- Four of these close the battery hatch of a beach drone, by wet fingers and without tools.
- Datum: the seat in the hatch, z = 0, on the screw's axis.
- The clearance hole is 3.4 mm. A counterbore in the seat, 4.6 across and 1.3 deep, holds a 3 x 1 O-ring that keeps the screw in the lifted hatch.
- The deck lies at z = -4.6, with a brass M3 insert 5 mm long, flush with it.
- The seat lies in a recess with 14 mm of radius round the axis, open above.
- Each screw must clamp with 60 N.
- Salt spray and sand; opened several times a day.
- 16,000 a year.

Clamping with 60 N on M3 takes about 0.2 x 60 x 3 = 36 N·mm. A flat spade about 14 mm wide needs under 3 N from each finger, and leaves 7 mm of finger room to the recess wall. It is 2.5 mm thick and stands about 14 mm above the seat, with rounded corners and a 5.6 mm hole.

An 8 mm collar covers the 4.6 mm counterbore and spreads the load on the hatch. The shank is 9 mm long: 4.6 to reach the deck and 4.4 in the insert. Its tip tapers over 0.4 mm to find the thread.

Stainless 316 stands the salt. At 16,000 a year, milling a spade from bar wastes time and metal, so the blank is metal injection moulded, parted in the plane of the spade. The thread is cut after sintering, when shrinkage is over.

The part in CadQuery (millimetres):

```python
"""Thumbscrew."""

import cadquery as cq

THUMB_L = 9


def turned(*profile):
    """A solid of revolution about z through (radius, height) points."""
    return cq.Workplane("XZ").polyline(profile).close().revolve(360, (0, 0, 0), (0, 1, 0))


spade = (
    cq.Workplane("XZ")
    .polyline([(-3, 2), (3, 2), (7.6, 12.5), (0, 14.6), (-7.6, 12.5)])
    .close()
    .extrude(1.25, both=True)
    .edges("|Y and >Z")
    .fillet(14)
    .edges("|Y")
    .edges("<X or >X")
    .fillet(1.8)
    .cut(cq.Workplane("XZ").center(0, 8.6).circle(2.8).extrude(2, both=True))
)

screw = spade.union(
    turned((0, -THUMB_L), (1.1, -THUMB_L), (1.5, 0.4 - THUMB_L), (1.5, 0), (4, 0), (4, 2.4), (2.5, 3.4), (0, 3.8))
)

result = screw
```
